- Job: ends the travel of a battery tray that is slid into a floor scrubbing robot, so that the tray's screw holes line up and the batteries stay clear of a motor behind them.
- Datum: the plane where the tray's rear wall must come to rest, and the top of the bay's 3 mm steel floor.
- Tray: 370 mm wide; its flat rear wall is 356 mm wide and reaches 71 mm above the floor.
- Behind the plane: a 130 mm cable hole in the floor, whose rubber rim begins at 14.5 mm.
- Load: tray and batteries, about 225 kg, pushed home carelessly; allow 5 kN.
- Damp, with some battery dirt.
- 400 a year.

A careless push of 5 kN has to end at a fixed plane, with only 14.5 mm of floor behind it. A plain steel bar does that: 12 mm thick, 40 mm high and 370 mm long, sawn to length, welded to the steel floor and powder coated with it. A folded angle would need a foot, and there is no room for one behind.

The length matches the tray, so the whole rear wall meets the bar and a tray that arrives askew is squared up. The height catches the wall well above its bottom bend and stays below its top edge.

If all the load came at the bar's top edge, the moment at the floor would be 5,000 × 40 = 200 N m. A section of 370 × 12 mm has 8,880 mm³, so the stress is 23 MPa, a tenth of the steel's yield. The 3 mm floor takes the same moment and is the weaker section. It bends along 370 mm ahead of the bar and, beside the cable hole, along 240 mm behind it: 610 × 3² / 6 = 915 mm³, so about 219 MPa, just under the yield of 235 MPa. A push at half the bar's height halves that. The floor, not the bar, sets the limit. The thickness leaves 2.5 mm to the cable hole's rim.

The part in build123d (millimetres):

```python
"""Tray stop. Ends the tray's way over its screws, short of the vacuum motor.
The tray's rear wall comes to rest at y = 723, and the top of the bay's floor is z = 445."""

from build123d import *

BOTTOM = 445
TRAY_HALF = 185
TRAY_SPAN = (-212, 723)
TRAY_STOP = (12, 40)
ADD = Mode.ADD


def brick(x0, x1, y0, y1, z0, z1, mode=ADD):
    with Locations(((x0 + x1) / 2, (y0 + y1) / 2, (z0 + z1) / 2)):
        Box(abs(x1 - x0), abs(y1 - y0), abs(z1 - z0), mode=mode)


t, high = TRAY_STOP
with BuildPart() as stop:
    brick(-TRAY_HALF, TRAY_HALF, TRAY_SPAN[1], TRAY_SPAN[1] + t, BOTTOM, BOTTOM + high)

result = stop.part
```
